We need the side wall for the drawers of a bathroom cabinet. Each unit has two drawers with two such walls each, so 16,000 a year.

Take the lower front corner as datum. The drawer is 366 long. Its front and back walls are 15 thick, butt against this wall's inner face flush with its ends, and are held by 6 x 30 dowels at heights 31 and 95. Finished walls are 110 high, including a 1 mm trim strip on top. The 9 thick floor has its underside at 10 and can reach 5.5 into the wall. On the outer face a runner is fixed with 4 mm screws at 43, 183 and 323 from the front, 55 up; they go about 11 deep. The runners leave 15 for this wall.

Load: 200 N spread on the floor, half to each side. Expect damp air and wet bottles.

At 16,000 a year one part for both hands is worth having. The dowels and runner screws are symmetrical about the middle of the 366 length, so the same wall fits left and right if I keep everything else symmetrical too.

It is 15 mm faced MDF, routed to 366 x 109; the trim strip makes up the 110. The board must be the moisture-resistant grade, as plain MDF swells in damp air and under drips, and the lower edge and both ends, which the strip leaves bare, are varnished. A groove 9.5 wide and 6 deep runs right through from end to end, so the router needs no stops. It gives the 9 floor half a millimetre of play and leaves 9 of board behind it. The floor's 100 N rests on about 336 x 5 mm of ledge, under 0.1 MPa.

Four 6 mm dowel holes, 10 deep, leave 5 of board. The three runner pilots come from the outer face, 2.8 across and 12 deep, so they stop 3 short of the inside. At 55 up they are well clear of the groove.

The model, in CadQuery:

```python
"""Box side.

x counts from the middle of the length, so the brief's datum, the lower front corner, is at x = -183 on a left wall
and x = 183 on a right one. y counts up from the lower edge; the inner face is z = 0, the outer one z = -15.
"""

import cadquery as cq

WIDTH = 600
BAND = 1
BOX_DOWEL = (6, 10, 22)
GRID = 32  # cabinet makers' hole pitch
PILOT = 2.8
RUNNER_L = 350
DRAWER_HOLES = (35, 175, 315)
WALL = 15
BOX_L = 366
BOX_H = 110
BOX_DOWELS, BOX_PILOT_DEEP = (31, 31 + 2 * GRID), 12
GROOVE_Z = 10
GROOVE_W = 9.5
GROOVE_DEEP = 6
FLAT = (True, False, False)  # a board lies with its worked face on z = 0 and its lower edge on y = 0
BOX_SIDE_DOWELS = [(s * (BOX_L - WALL) / 2, z) for s in (-1, 1) for z in BOX_DOWELS]
BOX_SIDE_PILOTS = [(x - RUNNER_L / 2, BOX_H / 2) for x in DRAWER_HOLES]


def grooved(board):
    """A box wall with the groove for the drawer's bottom."""
    groove = cq.Workplane("XY", origin=(0, GROOVE_Z, -GROOVE_DEEP)).box(
        WIDTH, GROOVE_W, GROOVE_DEEP, centered=FLAT
    )
    return board.cut(groove)


dowel_holes = (
    cq.Workplane("XY")
    .pushPoints(BOX_SIDE_DOWELS)
    .circle(BOX_DOWEL[0] / 2)
    .extrude(-BOX_DOWEL[1])
)
pilot_holes = (
    cq.Workplane("XY", origin=(0, 0, -WALL))
    .pushPoints(BOX_SIDE_PILOTS)
    .circle(PILOT / 2)
    .extrude(BOX_PILOT_DEEP)
)
side = (
    cq.Workplane("XY", origin=(0, 0, -WALL))
    .box(BOX_L, BOX_H - BAND, WALL, centered=FLAT)
    .cut(dowel_holes)
    .cut(pilot_holes)
)

result = grooved(side)
```
